On a bumper with a hinged wheel carrier, the hinge pin's top sits in a 10 mm steel plate welded to the bumper's corner. An adjusting disc turns on top of that plate. This part lies on the plate beside the disc and helps tie the plate to the corner.

Sizes are from the disc's axis, with y toward the vehicle:
- Disc: 80 mm diameter, 6 mm thick, lying on the plate. It must turn freely and lift off upward.
- Corner's front face: y = 50.2, running past the plate on both sides. Its top edge is a bend of 10 mm outside radius, and its top surface is 16 mm above the plate's underside.
- Plate: round edge of 52 mm radius at the left. Its right edge runs from (52, -22) to (62, 50). Nothing may overhang these two edges.
- Pull of the open carrier on the plate: 5.4 kN, away from the corner.
- Outdoors, salt and mud. 1,500 a year.

The plate's top is 6 mm below the corner's top surface, so 6 mm plate finishes flush with both the corner and the disc. S235, laser-cut, welds to its neighbours and is powder-coated with them.

The inner edge is an arc of 41.5 mm radius, 1.5 mm clear of the disc, and wraps a little over half of it. The back edge is 72 mm long and lies at y = 51, 0.8 mm past the corner's face, because the bend has already curved away by that much at this height. Above it the bend falls back further and leaves a natural groove for the weld. Over 72 mm, even a 4 mm throat carrying the whole 5.4 kN sees only 19 MPa.

The outer rim has a radius of 50 mm, which leaves a 2 mm step on the plate for a small bead. Away from the window the band is at least 8 mm wide. A triangular window with rounded corners lies between cradle and back, with at least 5 mm of metal round it.

CAD program (OpenSCAD, mm):

```openscad
// Keeper. Cradles the cam disc and ties the pivot plate to the horn.

$fn = 96;

HEAVY = 6;
KINK = 423;
HORN_Y = 136;
ARM_Y = 33;
ARM_SWEEP = 10;
ARM_REACH = 293;
THROW = 2;
PIVOT_R = 52;
DISC_D = 80;
eps = 0.01;

function polar(radius, angle) = radius * [cos(angle), sin(angle)];

ELBOW = [KINK, ARM_Y];
PIVOT = ELBOW + polar(ARM_REACH, ARM_SWEEP);
DISC = PIVOT + polar(THROW, ARM_SWEEP + 90); // the sag cam stands in the middle of its range

y = HORN_Y - DISC.y + 0.8; // its back meets the horn's bend
cradle = DISC_D / 2 + 1.5;

module window() {
    offset(r = 1.5)
        offset(delta = -1.5)
            polygon([[19, y - 5], [51, y - 5], [47, y - 29]]);
}

module keeper() {
    difference() {
        linear_extrude(HEAVY)
            polygon([
                [50, -4],
                [60, y],
                [-12, y],
                for (a = [125:190]) polar(PIVOT_R - 2, a),
                for (a = [190:-1:-5]) polar(cradle, a)
            ]);
        translate([0, 0, -eps])
            linear_extrude(HEAVY + 2 * eps)
                window();
    }
}

keeper();
```
